Hoses reach a rolling mast carriage through an energy chain, and the moving end of that chain needs a level seat on the carriage. The chain's end bracket has a foot 25 long and 135 wide, 4 thick, with two M6 screws 121 apart across the chain. The nearest structure is a vertical steel plate, whose rear face is 78 ahead of the screws. A window in that plate begins level with the foot's underside, and the 50 mm of plate below it is solid. The chain pulls and shakes with up to 300 N as the carriage moves 610 mm. One is fitted to each truck, 150 a year, indoors.

A flat plate welded to the solid strip below the window does the job. Its top lies level with the window's lower edge, so it does not stand in the opening.

The load hardly matters: 300 N x 78 mm over a section 147 wide and 10 thick is about 10 MPa. The screws decide the thickness. With the foot's 4 mm, an M6 x 12 screw has 8 mm of thread left, and a 10 mm plate holds all of it without a nut that nobody could reach.

The shelf is 103 long and 147 wide. That is 6 beyond the foot on each side and 12.5 behind it, so the bracket rests fully. The two free corners are rounded to 10, since hoses and hands pass there. S235 is laser-cut, tapped, welded on and painted with the carriage.

CAD program (FreeCAD, mm):

```python
"""Chain shelf."""

import FreeCAD as App
import Part
from FreeCAD import Vector

SIDES = (-1, 1)
CROSS_X = 565
TRAY_T = 10
LINK_END = (25, 135)
LINK_X = 487
LINK_HOLES = [(0, side * (LINK_END[1] / 2 - 7)) for side in SIDES]


def holes(shape, diameter, points):
    drills = [Part.makeCylinder(diameter / 2, TRAY_T + 2, Vector(x, y, -1)) for x, y in points]
    return shape.cut(drills)


half_width = LINK_END[1] / 2 + 6
shelf = Part.makeBox(
    CROSS_X - LINK_X + LINK_END[0], 2 * half_width, TRAY_T, Vector(-LINK_END[0], -half_width, 0)
)
corners = [
    e for e in shelf.Edges
    if e.CenterOfMass.x < -LINK_END[0] + 0.1 and abs(e.Vertexes[0].Z - e.Vertexes[-1].Z) > 1
]
shelf = shelf.makeFillet(10, corners)
shelf = holes(shelf, 6, LINK_HOLES)

result = shelf
Part.show(result)
```
